Each of four lifting screws in a robot stands in a 10 mm steel plate and needs its bearings held there. Measure from the plate's top face. The plate has a 40.5 mm hole and four M5 threads on a 56 mm circle. Two ball bearings, 12 x 28 x 8, guide the screw, their lower faces 28 and 7 mm below; a thrust bearing, 12 x 26 x 9, carries it, its seat 4 mm above. A pulley's hub begins 13 mm above, and the belt pulls sideways with about 500 N at 31 mm. The worst-placed screw presses down with 1.05 kN. The bearings are pushed onto the screw from below. We need 4,000 a year.

Belt pull sets the length. It acts 55 mm above the lower ball bearing, and the two bearings stand 21 mm apart, so the upper one takes 500 x 55 / 21 = 1.3 kN, within its static rating. To get that spacing the block hangs through the plate as a 40 mm spigot, 30 mm long.

It is turned from 6061 aluminium. The spigot and the 28.02 mm bore share one chucking, so the screw stands where the plate's hole is. The bore is a slip fit: the bearings are tight on the screw, and compound fixes them here without squeezing out their play.

A 70 mm flange, 6 mm thick, lies on the plate, so the load presses it down and the four screws only have to hold it against the belt's pull. The thrust bearing drops into a 27 mm recess. Under it a 2.8 mm floor takes the 1.05 kN at about 4 MPa in shear. The floor's hole is 18 mm. The thrust bearing's balls run on a circle of about 19 mm, so a 19 mm hole would have its edge right below them and leave the inner half of their track with nothing under it. At 18 mm the edge lies 0.5 mm inside that circle, and the hole still clears the screw and the upper ball bearing's inner ring, about 17 mm across.

The part in build123d (millimetres):

```python
"""Bearing block. z is up and counts from the floor under the robot; the plate's top face lies at z = 150."""

import math
from build123d import *

CLEAR = {2.5: 2.9, 3: 3.4, 4: 4.5, 5: 5.5, 6: 6.6, 8: 9, 10: 11}
LEAD_IN = 0.5
MAIN_Z, MAIN_T = 140, 10
MAIN_TOP = MAIN_Z + MAIN_T
BLOCK_D, BLOCK_CIRCLE, BLOCK_FLANGE = 40, 56, 6
BLOCK_BEARINGS, BLOCK_BORE = (122, 143), 28.02  # 6001: 12 x 28 x 8, tight on the screw and a slip fit in H7
THRUST_Z = 154  # 51101: 12 x 26 x 9


def sin(degrees):
    return math.sin(math.radians(degrees))


def cos(degrees):
    return math.cos(math.radians(degrees))


def circle(d, count, start=0, about=(0, 0)):
    """Places on a bolt circle."""
    return [(about[0] + d / 2 * cos(start + 360 * k / count), about[1] + d / 2 * sin(start + 360 * k / count)) for k in range(count)]


def level(z, places):
    return [(x, y, z) for x, y in places]


def corners(steps):
    """A turned outline (diameter, z, and a chamfer if it has one) as points (radius, z)."""
    points, plain = [], [Vector(step[0] / 2, step[1]) for step in steps]
    for k, step in enumerate(steps):
        ways = [(plain[(k + turn) % len(steps)] - plain[k]).normalized() * step[2] for turn in (-1, 1)] if len(step) > 2 else [Vector()]
        points += [((plain[k] + way).X, (plain[k] + way).Y) for way in ways]
    return points


def turned(steps):
    """The half section of a turned piece."""
    with BuildSketch(Plane.XZ) as half:
        with BuildLine():
            Polyline(corners(steps), close=True)
        make_face()
    return half.sketch


BLOCK_SHOULDER = BLOCK_BEARINGS[1] + 8.2
BLOCK = [(BLOCK_BORE, BLOCK_BEARINGS[0] - 2, LEAD_IN), (BLOCK_D, BLOCK_BEARINGS[0] - 2, LEAD_IN), (BLOCK_D, MAIN_TOP), (70, MAIN_TOP, LEAD_IN), (70, MAIN_TOP + BLOCK_FLANGE, LEAD_IN),
         (38, MAIN_TOP + BLOCK_FLANGE), (38, THRUST_Z + 4, LEAD_IN), (27, THRUST_Z + 4, LEAD_IN), (27, THRUST_Z), (18, THRUST_Z), (18, BLOCK_SHOULDER), (BLOCK_BORE, BLOCK_SHOULDER)]  # the thrust bearing's balls run on a circle of 19, just outside the floor's hole

with BuildPart() as block:
    revolve(turned(BLOCK), Axis.Z)
    with Locations(*level(MAIN_TOP, circle(BLOCK_CIRCLE, 4, 45))):
        Hole(CLEAR[5] / 2, 20)

result = block.part
```
